On the end of a 15 mm worm shaft, one M5 cap screw has to clamp a gear, and through it the inner ring of a bearing. This part carries the screw's pull, 4 to 5 kN, from the screw head (8.5 mm across) to the gear. The gear's bore is 15 mm, with a 0.3 mm chamfer and a keyway 5 mm wide and 2.3 mm deep, and opens into a recess 21 mm across. The shaft stops 0.5 mm below the recess's floor, so that the clamping force can't end on the shaft. There is 18 mm of free length above the floor for this part and the screw head together. It turns at 120 rpm in gear oil. 200 are needed a year.

A standard M5 washer is 10 mm across and would drop into the 15 mm bore. The extra large one, 18 mm across and 2 mm thick, spans the bore but is too weak: 5 kN bends it across its diameter with 5000/π x (7.8 - 4.25) = 5650 N mm, and even fully yielded, at (18 - 5.5) x 2²/4 = 12.5 mm³, it would need 450 MPa, more than its soft steel has. Repair washers are wider but thinner still. So the part has to be made. I turn it from C45 bar, drill it, part it off and face the back.

At 20 mm across it fits the 21 mm recess with half a millimetre all round. Inside its chamfers it bears on the gear over a ring from 15.6 to 19.4 mm. Less the keyway, that is about 95 mm², so 5 kN presses with 53 MPa.

The washer bridges from the screw head to that ring and bends like a small plate. Stress falls with the square of the thickness: at 3 mm it is a ninth of what a 1 mm washer would see, and that one would dish and lose the clamping force. The 5.5 mm hole is the normal clearance for M5.

The model, in CadQuery:

```python
"""End washer."""

import cadquery as cq

CLEAR = {3: 3.4, 4: 4.5, 5: 5.5, 6: 6.6}
END_WASHER_D = 20
END_WASHER_T = 3

washer = (
    cq.Workplane("XY")
    .circle(END_WASHER_D / 2)
    .extrude(END_WASHER_T)
    .faces("|Z")
    .edges()
    .chamfer(0.3)
    .faces(">Z")
    .workplane()
    .hole(CLEAR[5])
)

result = washer
```
